- A winch in a robot's forearm moves the wrist by two tendons. A drum winds one in while this piece, on the same shaft, pays the other out.
- It turns with the drum, yet must let itself be turned against it to set the tension, and then hold.
- Shaft: 5 mm journal. Datum: the drum's face. On it stand 24 dogs, 0.3 mm high, from radius 4.35 to 5.75 mm, each 7.2° wide.
- A fixed bush has its face at 10.15 mm. A wave washer, 5.2 x 11 x 0.15 mm, goes in front of it and pushes toward the drum.
- Tendon: 1.2 mm braid, centred 6.15 mm from the datum, on a pitch radius of 4.5 mm. It travels 42 mm and ends on this piece, without a fitting.
- Pull: 250 N preload, 800 N at peak.
- It goes in through a 12 mm hole. 10,000 a year.

The tension has to be set and then held at 800 N x 4.5 mm = 3.6 N m, so I answer the drum's dogs with 24 of my own. Each takes about 30 N on 0.42 mm², or 71 MPa, which hardened 17-4PH bears easily. Metal injection moulding forms dogs, groove, notches and pocket in one piece.

The spool ends 9.05 mm from the drum's face. That leaves 1.1 mm, enough for the washer and to lift the spool 0.3 mm out of its dogs while the drum winds up, but not for the tendon's hitch as well. One dog is 15°, or 1.2 mm of tendon, so the preload is set in coarse steps.

The travel takes 1.5 turns. With 1.5 dead turns for grip, three turns of 1.2 mm lie side by side in a groove 4.2 mm wide, in one layer. The tendon is hitched round a horn 2.6 mm wide, between two notches in the inner cheek. In the outer cheek it would not fit: outside that cheek 1.2 mm of tendon, 0.15 mm of washer and 0.3 mm of lift need 1.65 mm, 0.55 mm more than there is. The inner cheek is 3.75 mm thick: 0.8 mm of horn beside the groove, with notches 1.3 mm wide, and behind it a pocket for the tendon, 1.4 mm wide along the shaft, as deep as the notches and open at the rim. That leaves 1.55 mm of steel under the dogs. The bore is 5.1 mm, so that the spool slides on its journal.

The model, in CadQuery:

```python
"""Wrist spool. Z runs along the shaft from the motor's face; the drum's face, the brief's datum, lies at z = 12.85."""

import math
import cadquery as cq

SIDES = (1, -1)
WRIST_TENDON = 1.2
SHEAVE_PLAY = 0.1
RADIUS, FLANGE, GROOVES, WIDE, CHEEK = 4.5, 5.8, (7, 19), 4.2, 0.8
FAR_BORE = 5
DOGS, DOG_HIGH, DOG_LONG, HORN = 24, 0.3, 1.4, 2.6
NOTCH, POCKET = 1.3, 1.4  # width of the notches beside the horn, and of the pocket behind it, along the shaft


def polar(r, degrees):
    return r * math.cos(math.radians(degrees)), r * math.sin(math.radians(degrees))


def dog_faces():
    """Where the faces of drum and spool stand, from which their dogs rise."""
    middle = sum(GROOVES) / 2
    return middle - DOG_HIGH / 2, middle + DOG_HIGH / 2


def reel(k):
    """Profile points of the drum's (0) or the spool's (1) groove."""
    barrel, low, high = RADIUS - WRIST_TENDON / 2, GROOVES[k] - WIDE / 2, GROOVES[k] + WIDE / 2
    return [(FLANGE, low), (barrel, low), (barrel, high), (FLANGE, high)]


def dogs(k):
    pitch, outer = 360 / DOGS, FLANGE - 0.05
    half = 0.24 * pitch
    corners = ((outer - DOG_LONG, -half), (outer, -half), (outer, half), (outer - DOG_LONG, half))
    outlines = cq.Workplane("XY", origin=(0, 0, dog_faces()[0]))
    for n in range(DOGS):
        outlines = outlines.polyline([polar(r, (n + k / 2) * pitch + turn) for r, turn in corners]).close()
    return outlines.extrude(DOG_HIGH)


def horn(z):
    """Two notches in the cheek below z, and a pocket behind them. The tendon is hitched round the horn between the notches, behind a dead turn and a half."""
    root, rim, back = math.sqrt((RADIUS - 0.1) ** 2 - (HORN / 2) ** 2), FLANGE + 1, z - CHEEK
    middle = (root + rim) / 2
    notches = (
        cq.Workplane("XY", origin=(0, 0, back))
        .pushPoints([(side * (HORN + NOTCH) / 2, middle) for side in SIDES])
        .rect(NOTCH, rim - root)
        .extrude(CHEEK)
    )
    pocket = (
        cq.Workplane("XY", origin=(0, 0, back - POCKET))
        .center(0, middle)
        .rect(HORN + 2 * NOTCH, rim - root)
        .extrude(POCKET)
    )
    return notches.union(pocket)


bore, face, cheek = (FAR_BORE + SHEAVE_PLAY) / 2, dog_faces()[1], reel(1)[-1][1]
spool = (
    cq.Workplane("XZ")
    .polyline([(bore, face), (FLANGE, face), *reel(1), (FLANGE, cheek + CHEEK), (bore, cheek + CHEEK)])
    .close()
    .revolve(360, (0, 0, 0), (0, 1, 0))
    .union(dogs(1))
    .cut(horn(reel(1)[0][1]))  # in the inner cheek, clear of the washer
)

result = spool
```
